Design the clip that locks the removable plate of a motorcycle chain's closing link. An owner pushes it on and off with pliers, at the roadside if need be.

Two pins stand 12.57 mm apart and pass through the plate. Just outside the plate each has a groove, 0.8 mm wide with a 3.5 mm root, and beyond it a collar of 4.51 mm diameter. The clip must sit in both grooves and stay there through vibration, mud and knocks from stones. It carries none of the chain's pull, only the plate's sideways push.

The plate is 10.1 mm high at the pins and reaches 5.05 mm past each pin centre. Keep the clip inside those limits, so that nothing catches its ends. One end always leads in the direction of travel. 300,000 a year.

A flat clip that slides in lengthwise needs only pliers, and its closed end can lead, so that knocks drive it on. It is blanked from hardened spring strip, 0.7 mm thick for the 0.8 mm groove, and blackened.

- **Closed end:** a 4.8 mm window drops over the first collar while the mouth still clears the second pin. The clip then slides 5.6 mm, and a 3.6 mm slot enters the first groove.
- **Open end:** a mouth sloping 25° on each side meets the second groove's root and spreads the legs. A 1.2 mm slit parts them back to the window, so they bend over most of the clip's length.
- **Hold:** the throat is about 2.7 mm after rounding, so each leg opens 0.4 mm to pass the 3.5 mm root. Seated, each leg still presses in by 0.1 mm.
- **Outline:** 8.4 mm wide with round ends, inside the plate's eyes.

The corners along the opening are rounded to 0.4 mm, so that they slide past the pins without catching. Against cracks, the slot ends in a full round of 1.8 mm radius at the closed end, where the legs' bending is greatest. Whether the legs take a set after repeated use must be tested.

The part in CadQuery (millimetres):

```python
"""Spring clip. Closed at -x; the two legs spring shut round the groove at +x."""

from math import radians, sqrt, tan
import cadquery as cq

PITCH = 12.7
BUSHING_BORE = 4.62
PIN_D = 4.51  # size 428H
GROOVE_D = 3.5
PIN_PLAY = BUSHING_BORE - PIN_D
LINK_GROWTH = 0.04  # on two pitches: the press fits spread each plate's holes apart, and the gauge's pull adds a little
LENGTH_ALLOWANCE = 0.02  # on two pitches: taut, the chain is 0.08% long, where ISO 10190 allows 0 to 0.15%
OUTER_PITCH = PITCH - PIN_PLAY - LINK_GROWTH + LENGTH_ALLOWANCE
CLIP_T, CLIP_W = 0.7, 8.4
CLIP_SLOT = GROOVE_D + 0.1  # slides in the groove at the closed end
CLIP_PRELOAD = 0.1  # each leg is drawn so far into the other groove's root
CLIP_WINDOW, CLIP_SLIDE = 4.8, 5.6  # the window drops over a pin, then the clip slides home
CLIP_SLIT, CLIP_THROAT = 1.2, 2.6
CLIP_MOUTH_ANGLE = 25
CLIP_CORNER_R = 0.4

slope = tan(radians(CLIP_MOUTH_ANGLE))
throat_x = OUTER_PITCH / 2 + sqrt(GROOVE_D**2 - (CLIP_THROAT + 2 * CLIP_PRELOAD) ** 2) / 2
mouth_x = throat_x - CLIP_THROAT / 2 / slope
mouth = [(mouth_x, 0), (mouth_x + CLIP_W, -CLIP_W * slope), (mouth_x + CLIP_W, CLIP_W * slope)]
seat = (
    cq.Workplane("XY")
    .moveTo(OUTER_PITCH / 2, CLIP_PRELOAD)
    .circle(GROOVE_D / 2)
    .extrude(CLIP_T)
    .intersect(
        cq.Workplane("XY")
        .moveTo(OUTER_PITCH / 2, -CLIP_PRELOAD)
        .circle(GROOVE_D / 2)
        .extrude(CLIP_T)
    )
)
slide = (
    cq.Workplane("XY")
    .moveTo(CLIP_SLIDE / 2 - OUTER_PITCH / 2, 0)
    .slot2D(CLIP_SLIDE + CLIP_SLOT, CLIP_SLOT)
    .extrude(CLIP_T)
)
window = (
    cq.Workplane("XY")
    .moveTo(CLIP_SLIDE - OUTER_PITCH / 2, 0)
    .circle(CLIP_WINDOW / 2)
    .extrude(CLIP_T)
)
clip = (
    cq.Workplane("XY")
    .slot2D(OUTER_PITCH + CLIP_W, CLIP_W)
    .extrude(CLIP_T)
    .cut(slide)
    .cut(window)
    .cut(seat)
    .cut(cq.Workplane("XY").rect(OUTER_PITCH, CLIP_SLIT).extrude(CLIP_T))
    .cut(cq.Workplane("XY").polyline(mouth).close().extrude(CLIP_T))
)
clip = (
    clip.edges("|Z")
    .filter(lambda e: e.Center().x > -CLIP_SLIDE and abs(e.Center().y) < CLIP_W / 2 - CLIP_CORNER_R)
    .fillet(CLIP_CORNER_R)
)

result = clip
```
